Lower half of a toy transmitter; holds its dry cells. Datum: midway between the sticks on the seam plane, y away from the pilot, z up, mm.
- Seam outline shared with the top shell: 110 × 77. That shell's lip is 1.3 deep, 1.15 inside the edge, leaning 6°.
- Its 4 mm bosses end at z 3, at (±41, −38) and (±9.5, 8.5), for 2 × 6 screws from below.
- Two AAA cells along x, at y −15.3 and −3.7, z −12. Contacts 0.38 thick stand at both ends, with 2.6 wide tags upward: at −x one over each cell's axis, at +x two per cell, 4 apart; one spring per cell, 4.6 long fitted, at +x for the cell at y −15.3 and at −x for the other.
- Cell door: 65 × 26 × 1.2, x −30.5 to 34.5, two 5 mm tongues at −x. Its M2 × 8 screw at (30, −9.5) seats at z −17.5 and is undone often.
- On a table the seam must tilt 7° toward the pilot.
- Falls of 1 m at 83 g.
- 200,000 yearly.

The cells fix the core of this shell. Length adds up to 44.3 + 4.6 + 2 × 0.38 = 49.7 mm, and the bay is 22.6 mm wide with a thin rib between the cells. Slots in its roof let the contact tags through, and short ribs keep the plates at the end walls. A plain roof would lack the polarity marks that a toy's cell compartment must carry, and both cells also fit the wrong way round. So the roof has a + and a − for each cell and "AAA 1.5 V", 4 mm high and sunk 0.3 mm into its 1.3 mm: the + at −x for the cell at y −15.3, and at +x for the other. All stand within 16 mm of the bay's middle, where the springs don't hide them when the cells are out.

ABS is injection moulded at 1.5 mm. Bay, door seat and screw wells all open downward, so one mould half forms them without slides. The sole slopes 7°, which tilts the deck when the shell stands on a table.

Four posts, 6.8 mm at the top, rise to meet the bosses. A shallow cone in each centres its boss, and the screw heads sit deep in 4.4 mm wells.

The door screw is used at every cell change, so it gets a brass insert instead of a thread in plastic. The insert goes in from inside and rests on a shoulder, and the screw pulls it tighter onto that shoulder. Two windows take the door's tongues.

CAD program (CadQuery, mm):

```python
"""Bottom shell."""

import math
import cadquery as cq

TX_TILT = 7
TX_WALL = 1.5
LIP_H, LIP_OUT, LIP_LEAN, LIP_PLAY = 1.3, 1.15, 6, 0.1  # the top shell's lip in the bottom shell's rebate; LIP_OUT: from the seam's outer edge
CROWN_Z, SOLE_DEPTH = 15, 20.7
SEAM_LINE = (
    ((0, -33), (0, -11), 0.20, 11, (0, -27), 0.25, 7),
    ((10.5, -34.8), (8, -11), 0.19, 10, (9.5, -28), 0.25, 7),
    ((19, -40.5), (15, -11), 0.17, 7.5, (18, -30.5), 0.22, 6),
    ((26, -49), (21, -11), 0.12, 5, (25, -33), 0.16, 4.5),
    ((32, -56), (25.5, -11), 0.09, 4, (30, -35), 0.12, 3.6),
    ((39, -59), (29, -11), 0.08, 3.6, (34, -36), 0.10, 3.4),
    ((47, -57), (32, -10.7), 0.08, 3.5, (37, -35), 0.16, 3.0),
    ((53, -50.5), (34.5, -10), 0.09, 3.4, (39.5, -32.5), 0.20, 2.7),
    ((55.2, -39), (37, -8.5), 0.12, 3.3, (41, -27), 0.22, 2.8),
    ((53.6, -21), (39.5, -5), 0.18, 3.3, (41, -16), 0.22, 3.2),
    ((49.5, -3), (40, 0.5), 0.26, 3.8, (39.5, -3), 0.22, 3.8),
    ((44, 10), (38, 7), 0.30, 4.4, (35.5, 5.5), 0.22, 4.4),
    ((32.5, 16.8), (29.5, 10.7), 0.30, 4.6, (27, 10), 0.25, 5),
    ((17, 18), (15, 10.5), 0.30, 4.4, (14, 11), 0.25, 5),
    ((0, 18), (0, 10.5), 0.30, 4.4, (0, 11), 0.25, 5),
)
LEVELS = (0, 0.18, 0.36, 0.53, 0.67, 0.78, 0.86, 0.92, 0.965, 1)
SHELL_SCREWS = ((-41, -38), (41, -38), (-9.5, 8.5), (9.5, 8.5))
CLEAR = 2.3
BOSS_D = 4
HEAD_ROOM = 4.4
POST_D, POST_TOP, POST_FLOOR = 6.8, 3, 1.4
AAA_L = 44.3
AAA_Y, AAA_Z, AAA_PITCH = -9.5, -12, 11.6
CONTACT_T = 0.38
TAG_W = 2.6
TAG_APART = 4
SPRING_FITTED = 4.6
AAA_BAY_L, AAA_BAY_W = AAA_L + SPRING_FITTED + 2 * CONTACT_T, AAA_PITCH + 11
AAA_ROOF = AAA_Z + 5.35
AAA_ROWS = (AAA_Y - AAA_PITCH / 2, AAA_Y + AAA_PITCH / 2)
BAY_WALL = 1.3
RIB_H = 2.2
MARK_DEPTH, POLE_X = 0.3, 13.6  # the poles' signs end short of the free springs
SIGNS = {  # outlines about each sign's middle, 4 mm high
    "+": [[(-2, -0.35), (-0.35, -0.35), (-0.35, -2), (0.35, -2), (0.35, -0.35), (2, -0.35), (2, 0.35), (0.35, 0.35), (0.35, 2), (-0.35, 2), (-0.35, 0.35), (-2, 0.35)]],
    "-": [[(-2, -0.35), (2, -0.35), (2, 0.35), (-2, 0.35)]],
    "A": [[(-1.3, -2), (-0.3, 2), (0.3, 2), (1.3, -2), (0.7, -2), (0, 0.8), (-0.7, -2)], [(-0.7, -1), (0.7, -1), (0.7, -0.4), (-0.7, -0.4)]],
    "1": [[(-0.2, -2), (-0.2, 1.1), (-0.7, 0.8), (-0.7, 1.4), (0, 2), (0.4, 2), (0.4, -2)]],
    ".": [[(-0.3, -2), (0.3, -2), (0.3, -1.4), (-0.3, -1.4)]],
    "5": [[(1, 2), (-1, 2), (-1, -0.1), (0.4, -0.1), (0.4, -1.4), (-1, -1.4), (-1, -2), (1, -2), (1, 0.5), (-0.4, 0.5), (-0.4, 1.4), (1, 1.4)]],
    "V": [[(-1.3, 2), (-0.3, -2), (0.3, -2), (1.3, 2), (0.7, 2), (0, -0.8), (-0.7, 2)]],
}
CELL_LABEL = (("A", -7.85), ("A", -4.75), ("A", -1.65), ("1", 1.55), (".", 2.75), ("5", 4.55), ("V", 7.85))  # sign, x
DOOR_X, DOOR_W, DOOR_T, DOOR_GAP = (-30.5, 34.5), 26, 1.3, 0.2
DOOR_SCREW, DOOR_SEAT, DOOR_CUP = (30, AAA_Y), -17.5, 6.4
DOOR_FLOOR = 1.1
CAPTIVE_L = 8
INSERT_D, INSERT_L, INSERT_BOSS = 3, 3, 5.2
INSERT_TOP = DOOR_SEAT + CAPTIVE_L
TONGUE_W = 5
NAIL_W = 7
NAIL_L = 1.2


def tan(degrees):
    return math.tan(math.radians(degrees))


def peg(at, d, z0, z1, draft=0.0):
    """A round pin of diameter d at z0 that widens by its draft toward z1."""
    height = abs(z1 - z0)
    base, direction = cq.Vector(*at, z0), cq.Vector(0, 0, z1 - z0)
    if draft:
        return cq.Solid.makeCone(d / 2, d / 2 + height * tan(draft), height, base, direction)
    return cq.Solid.makeCylinder(d / 2, height, base, direction)


def block(x0, x1, y0, y1, z0, z1, draft=0.0):
    """A box with these sides at z0, which widens by its draft toward z1."""
    more = abs(z1 - z0) * tan(draft)
    return (
        cq.Workplane("XY", origin=((x0 + x1) / 2, (y0 + y1) / 2, z0))
        .rect(x1 - x0, y1 - y0)
        .workplane(offset=z1 - z0)
        .rect(x1 - x0 + 2 * more, y1 - y0 + 2 * more)
        .loft(ruled=True)
    )


def sole_z(y):
    """The transmitter's sole slopes, so that the deck faces the pilot."""
    return -SOLE_DEPTH - y * tan(TX_TILT)


def shell_point(station, level, side):
    """A point of the top (side 1) or bottom (-1) shell, from the seam (level 0) to crown or sole (1)."""
    last = len(SEAM_LINE) - 1
    station %= 2 * last
    seam, *rest = SEAM_LINE[min(station, 2 * last - station)]
    end, lean, full = rest[:3] if side > 0 else rest[3:]
    share = lean * level + (1 - lean) * max(level, 0) ** full
    x, y = (a + (b - a) * share for a, b in zip(seam, end))
    return cq.Vector(x if station <= last else -x, y, level * (CROWN_Z if side > 0 else sole_z(y)))


def closed_spline(points):
    return cq.Edge.makeSpline(points, periodic=True, parameters=list(range(len(points) + 1)))


def shell_body(side, wall=0.0):
    """The pillow of one shell, lofted through its contours; with a wall, the room in it."""
    count, rings = 2 * (len(SEAM_LINE) - 1), []
    for level in LEVELS:
        ring = []
        for k in range(count // 2, count // 2 + count):
            p = shell_point(k, level, side)
            along = shell_point(k + 1, level, side) - shell_point(k - 1, level, side)
            up = shell_point(k, level + 0.01, side) - shell_point(k, level - 0.01, side)
            p = p - along.cross(up).normalized() * (side * wall)
            if wall and level == 0:
                p = p + up * ((-side - p.z) / up.z)
            if level == 1:
                p = cq.Vector(p.x, p.y, CROWN_Z - wall if side > 0 else sole_z(p.y) + wall)
            ring.append(p)
        rings.append(cq.Wire.assembleEdges([closed_spline(ring)]))
    return cq.Solid.makeLoft(rings)


def seam_band(inward, z0, z1, draft):
    """All that lies so far inside the shells' seam at z0, narrowing by its draft toward z1."""
    count, rings = 2 * (len(SEAM_LINE) - 1), []
    seam = closed_spline([shell_point(k, 0, 1) for k in range(count // 2, count // 2 + count)])
    steps = [k / (3 * count) for k in range(3 * count)]
    for z in (z0, z1):
        inset = inward + abs(z - z0) * tan(draft)
        ring = [seam.positionAt(t) + cq.Vector(0, 0, 1).cross(seam.tangentAt(t)) * inset + cq.Vector(0, 0, z) for t in steps]
        rings.append(cq.Wire.assembleEdges([closed_spline(ring)]))
    return cq.Solid.makeLoft(rings, True)


def over_sole(x0, x1, y0, y1, low, high, radius=0):
    """A plate that lies along the sloping sole, from low to high above it, with upright sides."""
    corners = [cq.Vector(x, y, sole_z(y) + low) for x, y in ((x0, y0), (x1, y0), (x1, y1), (x0, y1))]
    face = cq.Face.makeFromWires(cq.Wire.makePolygon(corners, close=True))
    if radius:
        face = face.fillet2D(radius, face.Vertices())
    return cq.Solid.extrudeLinear(face, cq.Vector(0, 0, high - low))


def aaa_room(low=-25):
    return block(-AAA_BAY_L / 2, AAA_BAY_L / 2, AAA_Y - AAA_BAY_W / 2, AAA_Y + AAA_BAY_W / 2, AAA_ROOF, low, 0.6)


def tongue_rows():
    return [(y - TONGUE_W / 2, y + TONGUE_W / 2) for y in AAA_ROWS]


def tag_slots(low, high):
    ends = ((-AAA_BAY_L / 2, TAG_W / 2 + 0.2), (AAA_BAY_L / 2 - 1, (TAG_APART + TAG_W) / 2 + 0.2))
    return [block(x, x + 1, y - half, y + half, low, high) for x, half in ends for y in AAA_ROWS]


def cell_marks():
    """Each cell's poles, size and voltage, sunk into the bay's roof and read from below."""
    marks = cq.Workplane("XY")
    for y, plus in zip(AAA_ROWS, (-1, 1)):  # the end where each cell's plus pole lies
        for sign, x in (*CELL_LABEL, ("+", plus * POLE_X), ("-", -plus * POLE_X)):
            for points in SIGNS[sign]:
                marks = marks.union(
                    cq.Workplane("XY", origin=(x, y, AAA_ROOF - 0.1))
                    .polyline([(u, -v) for u, v in points])
                    .close()
                    .extrude(MARK_DEPTH + 0.1)
                )
    return marks


def make_bottom_shell():
    half_l, half_w = AAA_BAY_L / 2, AAA_BAY_W / 2
    door = (DOOR_X[0] - DOOR_GAP, DOOR_X[1] + DOOR_GAP, AAA_Y - DOOR_W / 2 - DOOR_GAP, AAA_Y + DOOR_W / 2 + DOOR_GAP)
    cup_top, lowest = DOOR_SEAT + DOOR_FLOOR, -25

    room = (
        cq.Workplane(obj=shell_body(-1, TX_WALL))
        .union(seam_band(LIP_OUT - LIP_PLAY - 0.1 * tan(LIP_LEAN), 0.1, -LIP_H - LIP_PLAY, LIP_LEAN))
        .cut(block(-half_l - BAY_WALL, half_l + BAY_WALL, AAA_Y - half_w - BAY_WALL, AAA_Y + half_w + BAY_WALL, AAA_ROOF + BAY_WALL, lowest, 0.6))
        .cut(over_sole(door[0] - BAY_WALL, door[1] + NAIL_L + BAY_WALL, door[2] - BAY_WALL, door[3] + BAY_WALL, 0.5, DOOR_T + BAY_WALL, 3))
        .cut(peg(DOOR_SCREW, DOOR_CUP + 2.8, cup_top + BAY_WALL, lowest, 1))
        .cut(peg(DOOR_SCREW, INSERT_BOSS, INSERT_TOP, lowest, 0.6))
    )
    for at in SHELL_SCREWS:
        room = room.cut(peg(at, POST_D, POST_TOP + 0.8, lowest, 0.7))

    bay = aaa_room().cut(block(-half_l + 6, half_l + 1, AAA_Y - 0.46, AAA_Y + 0.46, AAA_Z - 1, AAA_ROOF + 1, 0.6))  # parts the cells
    for side in (-1, 1):  # ribs that keep the contacts at the end walls; they end short of the cells' shoulders
        x0, x1 = sorted(side * (half_l - CONTACT_T - more) for more in (0.15, 1.07))
        for y, reach in ((AAA_Y - half_w, 1.3), (AAA_Y, 1.5), (AAA_Y + half_w, 1.3)):
            bay = bay.cut(block(x0, x1, y - reach, y + reach, AAA_ROOF - RIB_H, AAA_ROOF + 1, 0.6))

    shell = cq.Workplane(obj=shell_body(-1))
    for at in SHELL_SCREWS:
        shell = shell.union(peg(at, POST_D, POST_TOP + 0.8, -1, 0.7))
    shell = (
        shell.cut(room)
        .cut(bay)
        .cut(over_sole(*door, -1, DOOR_T, 2.2))
        .cut(over_sole(door[1] - 1, door[1] + NAIL_L, AAA_Y - NAIL_W / 2, AAA_Y + NAIL_W / 2, -1, DOOR_T, 0.8))  # notch for a finger nail
    )
    for slot in tag_slots(AAA_ROOF - 0.01, 0):
        shell = shell.cut(slot)
    shell = shell.cut(cell_marks())
    for y0, y1 in tongue_rows():  # windows for the door's tongues
        shell = shell.cut(over_sole(door[0], -half_l - BAY_WALL - 0.4, y0 - 0.3, y1 + 0.3, 0, 4))
        shell = shell.cut(over_sole(door[0] - 2, door[0], y0 - 0.3, y1 + 0.3, TX_WALL, 4))
    shell = (
        shell.cut(peg(DOOR_SCREW, DOOR_CUP + 0.5, cup_top, lowest, 1))
        .cut(peg(DOOR_SCREW, CLEAR - 0.1, INSERT_TOP - INSERT_L, cup_top - 0.5, 0.6))
        .cut(peg(DOOR_SCREW, INSERT_D, INSERT_TOP - INSERT_L, INSERT_TOP + 1))  # the screw draws the insert onto this shoulder
    )
    for at in SHELL_SCREWS:
        shell = (
            shell.cut(peg(at, HEAD_ROOM, POST_TOP - POST_FLOOR, lowest, 0.7))
            .cut(peg(at, CLEAR, 0, POST_TOP + 1))
            .cut(peg(at, BOSS_D + 0.2, POST_TOP, POST_TOP + 1, 15))  # centres the top shell's boss
        )
    return shell


result = make_bottom_shell()
```
